Inside the loop of a feeder belt, a lamp and an air cylinder need a floor to stand on. Heights are from the roller axis, x from the idler roller's axis.

Two stainless walls, 214 mm apart, stand either side and can be welded to. The belt's lower run passes at -25 mm. The lamp and cylinder stand at -18 mm. The lamp's middle is at x = 96 mm and the cylinder's at x = 222 mm. Each has two M4 threads in its underside, 25 mm either side of the belt's middle. One wall has 12 mm cable holes at height 5 mm that must stay clear.

The idler's bearings reach x = 40 mm, and a sliding bed starts at x = 288 mm. The cylinder is 70 mm square and strikes upward with 170 N, so it pushes back as hard. The lamp weighs 0.9 kg. Twenty feeders a year.

There are only 7 mm between the lamp's seat and the lower belt, so the floor must be thin. I use 2 mm 304 sheet, which leaves 5 mm over the belt and welds to the stainless walls.

It is laser-cut and folded into a shallow U, 214 mm wide and 242 mm long, from x = 42 to 284 mm. That clears the bearings by 2 mm and the bed by 4 mm. The flanges stand 16 mm high against the walls. They give the welds a long edge away from the flat floor, and end 3 mm below the cable holes.

The cylinder's push makes 170 / 4 × (214 - 35) = 7.6 N m across the floor. Over a strip 124 mm wide, that is about 92 MPa, less than half of the sheet's yield, without counting on the stiff welded edges.

Four 4.5 mm holes let the screws come from below.

The model, in FreeCAD:

```python
"""Feeder deck. Carries the backlight and the flip cylinder inside the belt.
x = 142 is the idler roller's axis, y = 0 the belt's middle, and z = 0 the floor's underside, 20 mm below the roller axis"""

import FreeCAD as App
import Part
from FreeCAD import Vector

CLEAR = {3: 3.4, 4: 4.5, 5: 5.5, 6: 6.6, 8: 9.0, 10: 11.0}  # ISO 273 medium
SHEET = 2.0
FEED_WIDTH = 220.0
WALL_THICK = 3.0
FEED_INSIDE = FEED_WIDTH - 2 * WALL_THICK
DECK_X = (184.0, 426.0)
DECK_FLANGE = 16.0
BACKLIGHT_X = 238.0
DECK_SCREWS = 50.0
FLIP_X = 364.0


def rounded_block(width, floor, radius):
    """A block as long as the deck, from floor up to the flanges' tops, with its two long bottom edges rounded."""
    length = DECK_X[1] - DECK_X[0]
    block = Part.makeBox(length, width, DECK_FLANGE - floor, Vector(DECK_X[0], -width / 2, floor))
    edges = [
        e for e in block.Edges
        if abs(e.CenterOfMass.z - floor) < 1e-6 and abs(abs(e.CenterOfMass.y) - width / 2) < 1e-6
    ]
    return block.makeFillet(radius, edges)


def channel(width, thick):
    """A bent sheet U with this outside width, standing on 0; the inside radii are one thickness."""
    return rounded_block(width, 0, 2 * thick).cut(rounded_block(width - 2 * thick, thick, thick))


DECK_HOLES = [Vector(middle, side * DECK_SCREWS / 2, 0) for middle in (BACKLIGHT_X, FLIP_X) for side in (-1, 1)]

deck = channel(FEED_INSIDE, SHEET)
deck = deck.cut([Part.makeCylinder(CLEAR[4] / 2, SHEET, point) for point in DECK_HOLES])

result = deck
Part.show(result)
```
